Each belt idler in a machine turns on two 6900 ball bearings (10 mm bore, 6 mm wide, inner ring 13.8 mm across), side by side, and needs a fixed journal on a flat face. An M6 screw passes through it and clamps it, under a washer 12 mm across. From the mounting face, the bearings occupy 2.5 to 14.5 mm, and the idler's rear face turns 1 mm away. The hardest-worked belt has 430 N in each of its two strands, so it pulls 860 N sideways, at 9 mm. The screw's clamping force must not squeeze the bearings. With three idlers in a machine, 90 a year are needed.

The sleeve is turned from C45 and blackened. An M6 screw clamps with about 7 kN, which on the 32 mm² ring at the sleeve's end is some 220 MPa: too near the limit of aluminium.

Its foot is 13.5 mm across and 2.5 mm high. That sets the bearings off the face, so the idler turns clear, and it stays inside the 13.8 mm inner ring, so it touches nothing that rotates. The foot also spreads the tipping moment, 860 N x 9 mm = 7.7 N m, over the mounting face.

The journal is 10 mm across with a 6.6 mm hole for the screw. At its root the bending is 860 x 6.5 = 5,590 N mm on 80 mm³, or 70 MPa.

The journal is 12.1 mm long for 12 mm of bearings. The washer therefore lands on the sleeve and keeps the inner rings on with 0.1 mm of play, without pressing on them. A small chamfer at the end guides the bearings on.

The model, in OpenSCAD:

```openscad
// Idler sleeve. z = 0 is the middle of the belt; the mounting face is at z = -9, and the journal points up.

$fn = 96;

clearance = 6.6;  // M6, ISO 273, medium
journal = 10;  // 6900 bearing: bore
bearing_width = 6;
idler_off = 9;
idler_seat = -6.5;
idler_top = idler_seat + 2 * bearing_width;
sleeve_top = idler_top + 0.1;  // the screw clamps the sleeve, and its washer retains the inner rings

// A turned shape about z, from its points [diameter, z].
module spin(profile) {
    rotate_extrude()
        polygon([for (p = profile) [p[0] / 2, p[1]]]);
}

spin([
    [clearance, -idler_off],
    [13.5, -idler_off],
    [13.5, idler_seat],
    [journal, idler_seat],
    [journal, sleeve_top - 0.4],
    [journal - 0.8, sleeve_top],
    [clearance, sleeve_top]
]);
```
